We need the cover for a pepper mill's bowl, with an opening through which 6 mm corns are poured. From the bowl's rim plane and the central spindle axis: the rim is 44.5 mm inside and 55 mm outside; two 2.5 mm pegs stand at 27 mm either side and two M3 screws at 32.5 mm, on 8 mm wide ears of the bowl that reach out to 36.5 mm, where a frame's 8 mm wide feet clamp the cover down; the frame's arch passes over at 25 mm radius about a point 7 mm below the rim; and a 5.4 mm spindle passes up into a boss at 16.4 mm. Inside turns a shutter of 23 mm radius about that same point, its crown pressed up at 15.5 mm height with 9 N, and its 1.2 mm finger rib, 13.5 to 17.5 mm from the axis, must pass through the opening and stop 40 degrees either side of the front. Yearly need: 10,000, in a warm metal colour.

Shutter and arch share a centre and leave 2 mm between them, so the cover is a thin spherical shell: 24 mm outside radius, 0.5 mm thick. That leaves 0.5 mm to the shutter's side and 1 mm to the arch. I draw it from C260 brass, which takes the depth well and has the colour under a clear lacquer.

The crown is flattened at 16 mm to clear the boss, and the shutter bears on a flat ring round the 6.4 mm spindle hole. Below, the shell turns out into a flange with two ears. These lie under the frame's feet, with 2.7 mm holes for the pegs and 3.4 mm for the screws, so the cover needs no fixings of its own.

The window is about 27.5 mm wide and 13.5 mm high in the middle, and its sides are the rib's stops, at about 40 degrees. With each side 0.5 mm further out, they would stop it only at about 42. It faces 42 degrees away from vertical, too steep for a straight punch, so it is milled after drawing.

CAD program (FreeCAD, mm):

```python
"""Dome. Heights count from 39 mm below the bowl's rim plane; the front is towards -Y."""

import math
import FreeCAD as App
import Part
from FreeCAD import Vector

RIM_Z = 39
EAR_AT, EAR_W, EAR_CORNER, EAR_HOLE = 32.5, 8, 3, 3.4
PEG_AT = 27
PEG_CLEAR = 2.7
ARCH_Z = 32
DOME_R, DOME_T, DOME_TOP, DOME_FLANGE_R, DOME_HOLE = 24, 0.5, 55, 26.5, 6.4
WINDOW_TILT, WINDOW_CORNERS, WINDOW_SAGS = 42, ((14.5, -2.5), (7.5, 8.5)), (4.5, 2)  # the sides stop the shutter's rib
SOLE_Z = RIM_Z + DOME_T
SOLE_END = 37


def on_sphere(radius, z):
    """The point at height z on a circle about the arch's centre."""
    return Vector(math.sqrt(radius ** 2 - (z - ARCH_Z) ** 2), 0, z)


def arc(centre, start, end):
    """The shorter arc about centre from start to end."""
    radius = start.distanceToPoint(centre)
    middle = centre + ((start + end) * 0.5 - centre).normalize() * radius
    return Part.Arc(start, middle, end).toShape()


def upright_edges(shape):
    """The edges that run along Z."""
    return [e for e in shape.Edges if abs(e.tangentAt(e.FirstParameter).z) > 0.999]


def window():
    """The filling window, seen square to the dome."""
    (low_x, low_y), (high_x, high_y) = WINDOW_CORNERS
    low_sag, high_sag = WINDOW_SAGS
    low_left, low_right = Vector(-low_x, low_y, 0), Vector(low_x, low_y, 0)
    high_left, high_right = Vector(-high_x, high_y, 0), Vector(high_x, high_y, 0)
    outline = Part.Wire([
        Part.Arc(low_left, Vector(0, low_y - low_sag, 0), low_right).toShape(),
        Part.LineSegment(low_right, high_right).toShape(),
        Part.Arc(high_right, Vector(0, high_y - high_sag, 0), high_left).toShape(),
        Part.LineSegment(high_left, low_left).toShape(),
    ])
    block = Part.Face(outline).extrude(Vector(0, 0, DOME_R + 1))
    return block.makeFillet(2, upright_edges(block))


def eared_disc():
    """A block with the outline of the dome's flange and its two ears, to be cut to the dome's form"""
    z = RIM_Z - 1
    length = 2 * EAR_AT + EAR_W
    ears = Part.makeBox(length, EAR_W, DOME_R, Vector(-length / 2, -EAR_W / 2, z))
    ears = ears.makeFillet(EAR_CORNER, upright_edges(ears))
    disc = Part.makeCylinder(DOME_FLANGE_R, DOME_R, Vector(0, 0, z))
    block = disc.fuse(ears).removeSplitter()
    corners = [e for e in upright_edges(block) if abs(e.CenterOfMass.x) < DOME_FLANGE_R - 0.01]
    return block.makeFillet(3, corners)


def dome_form(inset, flange_r):
    """All that lies under the dome's outer skin (inset 0) or inner skin (inset DOME_T)."""
    r, flange, top = DOME_R - inset, SOLE_Z - inset, DOME_TOP - inset
    foot_r, crown_r = 1.5 + inset, 4 - inset
    centre = Vector(0, 0, ARCH_Z)

    # centres of the two fillets, and where they meet the sphere
    foot = on_sphere(r + foot_r, flange + foot_r)
    crown = on_sphere(r - crown_r, top - crown_r)
    arc_low = centre + (foot - centre) * (r / (r + foot_r))
    arc_high = centre + (crown - centre) * (r / (r - crown_r))

    crown_end = Vector(crown.x, 0, top)
    foot_end = Vector(foot.x, 0, flange)
    lines = Part.makePolygon([
        crown_end,
        Vector(0, 0, top),
        centre,
        Vector(flange_r, 0, ARCH_Z),
        Vector(flange_r, 0, flange),
        foot_end,
    ])
    half = Part.Wire(lines.Edges + [
        arc(foot, foot_end, arc_low),
        arc(centre, arc_low, arc_high),
        arc(crown, arc_high, crown_end),
    ])
    return Part.Face(half).revolve(Vector(0, 0, 0), Vector(0, 0, 1), 360)


holes = [
    Part.makeCylinder(diameter / 2, DOME_R, Vector(x, 0, RIM_Z))
    for x, diameter in (
        (0, DOME_HOLE),
        (-EAR_AT, EAR_HOLE),
        (EAR_AT, EAR_HOLE),
        (-PEG_AT, PEG_CLEAR),
        (PEG_AT, PEG_CLEAR),
    )
]

dome = eared_disc().common(dome_form(0, SOLE_END)).cut(dome_form(DOME_T, SOLE_END))
for hole in holes:
    dome = dome.cut(hole)
dome = dome.cut(
    window().rotated(Vector(0, 0, 0), Vector(1, 0, 0), WINDOW_TILT).translated(Vector(0, 0, ARCH_Z))
)

result = dome.removeSplitter()
Part.show(result)
```
